Four rubber fingers lie in open sockets in the back of a robot palm, and this cover has to keep them there. Coordinates are on the palm's flat back: y toward the thumb, z up from the wrist's centre.

The palm is 54 mm wide at the wrist and 80 mm at the knuckles, and ends in an arc that peaks at z = 106. Each finger root has a rubber pad, 4 x 2 mm, standing 0.5 mm proud; the four are at (25.3, 94.5), (6.4, 99.6), (-13.6, 93.3) and (-31, 80.3). It pushes back with an estimated 6 to 8 N once flat. The little finger's first rib starts at y = -35.5, z = 92.5, splayed 20°, and needs 0.5 mm of clearance.

The palm offers M2 threads at (31, 61), (-37.5, 61) and (±21.5, 10). Higher up it has only webs between the sockets, 3 to 5 mm wide at y = 16 and 5 to 8 mm at y = -3.6, which can be recessed. The cover comes off whenever a finger is changed. Five a year.

The pads push near the top edge, while the highest threads are at z = 61, so screws alone would let the top gape. The web at y = 16 is too thin for an insert but can hold a hook. Two hooks, 2 and 3 mm wide, slant down into the palm at 45° at z = 96. Pushing the cover down draws it onto the roots.

For that movement the four screw holes are 0.6 mm longer upright. The screws then only stop it from sliding back. Each hook has an R0.5 throat, because the pull crosses its print layers there; this is the part's weak spot.

The plate is 3.5 mm thick and follows the palm's outline, with a rim chamfer up to 4 mm wide and 2.5 mm deep. A shallow relief clears the little finger's rib. It is printed solid in PLA on its outer face with the hooks upward, and supports carry the chamfered rim.

The model, in CadQuery:

```python
"""Back cover. Its hooks draw it onto the finger roots as it is pushed down and in; the screws then keep it from sliding back.

x points toward the gripping side, and the palm's back lies at x = -31; y and z are as in the brief.
"""

import cadquery as cq

WRIST_W = 54
WRIST_R = 1.5
PALM_BACK = -31
NECK_H = 17.5
LITTLE_SIDE = [(-40.5, 51), (-44.5, 86.5)]  # y, z: arc from the neck to the knuckle
KNUCKLE_TOP = (1, 106)
THUMB_SIDE = 35.5
THUMB_SIDE_Z = (45, 99.5)  # its straight stretch
COVER_T = 3.5
COVER_CHAMFER = (4, 2.5)  # wide, deep
COVER_SEAT, COVER_SPOT = 4.6, 0.5
COVER_SLOT = 0.6  # the back cover's holes are this much longer upright, so that it slides down until its hooks bear
COVER_SCREWS = [(31, 61), (-37.5, 61), (21.5, 10), (-21.5, 10)]  # y, z
HOOKS = [(16.1, 2), (-3.6, 3)]  # y, width: they hold the cover's top down on both sides of the middle finger
HOOK_Z, HOOK_L, HOOK_DEEP = 96, 7, 3.5  # each slants down into the palm at 45 degrees
HOOK_R = 0.5  # in each hook's throat
THUMB_COVER_TIP = 7.3
PITCH = 10
DIGIT_W = 16
DIGIT_D = 15
GROOVE_W = 2
MOUTH_AT, MOUTH_L = -GROOVE_W / 2, 3
FLANK_ROOM = 1
LITTLE_ROOM = 0.5  # the back cover reaches only the rounded foot of the little finger's first rib
MOUTH_R = 0.6  # rounds the far end of the relief's cutter, beyond this cover's edge
SOCKET_FLOOR = PALM_BACK + DIGIT_D
FINGERS = {"Index": (26, 107.5, -3), "Middle": (5, 112.5, 6), "Ring": (-16.5, 106, 13), "Little": (-35.5, 92.5, 20)}  # y, z, splay
CLEAR = {2: 2.4, 3: 3.4}


def cover_screws(width, out=0.0):
    """Upright slots of that width at the cover's screws."""
    return (
        cq.Workplane("YZ", origin=(PALM_BACK - out, 0, 0))
        .pushPoints(COVER_SCREWS)
        .slot2D(COVER_SLOT + width, width, 90)
    )


def palm_outline(x, inset=0.0, neck_inset=0.0):
    """The hand seen from its back, in the plane at x."""
    neck = WRIST_W / 2 - neck_inset
    (bulge_y, bulge_z), (knuckle_y, knuckle_z) = LITTLE_SIDE
    knuckle = (knuckle_y + inset, knuckle_z - inset / 2)
    corner, shoulder = (THUMB_SIDE - inset, THUMB_SIDE_Z[1] - inset), (THUMB_SIDE - inset, THUMB_SIDE_Z[0])
    return (
        cq.Workplane("YZ", origin=(x, 0, 0))
        .moveTo(neck, NECK_H)
        .lineTo(neck, 0)
        .lineTo(-neck, 0)
        .lineTo(-neck, NECK_H)
        .threePointArc((bulge_y + inset, bulge_z), knuckle)
        .threePointArc((KNUCKLE_TOP[0], KNUCKLE_TOP[1] - inset), corner)
        .lineTo(*shoulder)
        .tangentArcPoint((neck, NECK_H), relative=False)
        .close()
        .val()
    )


def crown_room(depth, clear):
    """What a cover whose inner face lies at that depth gives up, to stand so far clear of a digit's first rib. It curves away at both ends."""
    floor = -DIGIT_D - clear
    rise = -depth - floor
    mouth_r = (rise**2 + MOUTH_L**2) / (2 * rise)  # leaves the inner face tangentially
    return (
        cq.Workplane("XZ")
        .moveTo(-depth, MOUTH_AT)
        .radiusArc((floor, MOUTH_AT + MOUTH_L), -mouth_r)
        .lineTo(floor, THUMB_COVER_TIP - MOUTH_R)
        .radiusArc((floor - MOUTH_R, THUMB_COVER_TIP), -MOUTH_R)
        .lineTo(floor - MOUTH_R, PITCH)
        .lineTo(0, PITCH)
        .lineTo(0, MOUTH_AT)
        .close()
        .extrude(DIGIT_W / 2 + FLANK_ROOM, both=True)
    )


def hook(y, width):
    """A hook of the back cover. Its lower face bears on the palm."""
    tip, top = PALM_BACK + HOOK_DEEP, HOOK_Z + HOOK_L
    return (
        cq.Workplane("XZ", origin=(0, y, 0))
        .moveTo(PALM_BACK, HOOK_Z)
        .lineTo(tip, HOOK_Z - HOOK_DEEP)
        .lineTo(tip, top - HOOK_DEEP)
        .lineTo(PALM_BACK, top)
        .close()
        .extrude(width / 2, both=True)
    )


wide, deep = COVER_CHAMFER
face = PALM_BACK - COVER_T
outlines = [palm_outline(PALM_BACK), palm_outline(face + deep), palm_outline(face, wide, WRIST_R)]
cover = cq.Workplane(obj=cq.Solid.makeLoft(outlines, True))

# Screw seats and holes
seat_out = COVER_T - COVER_SPOT
cover = (
    cover.union(cover_screws(COVER_SEAT, seat_out).extrude(seat_out))
    .cut(cover_screws(COVER_SEAT, seat_out).extrude(-COVER_T))
    .cut(cover_screws(CLEAR[2]).extrude(-COVER_T))
)

# Room for the little finger
little_y, little_z, splay = FINGERS["Little"]
cover = cover.cut(
    crown_room(DIGIT_D, LITTLE_ROOM)
    .rotate((0, 0, 0), (1, 0, 0), splay)
    .translate((SOCKET_FLOOR, little_y, little_z))
)

# Hooks, rounded in their throats
for y, width in HOOKS:
    cover = cover.union(hook(y, width))
throats = cq.selectors.BoxSelector(
    (PALM_BACK - 0.1, -10, HOOK_Z - 0.1),
    (PALM_BACK + 0.1, 20, HOOK_Z + 0.1),
)
cover = cover.edges(throats).fillet(HOOK_R)

result = cover
```
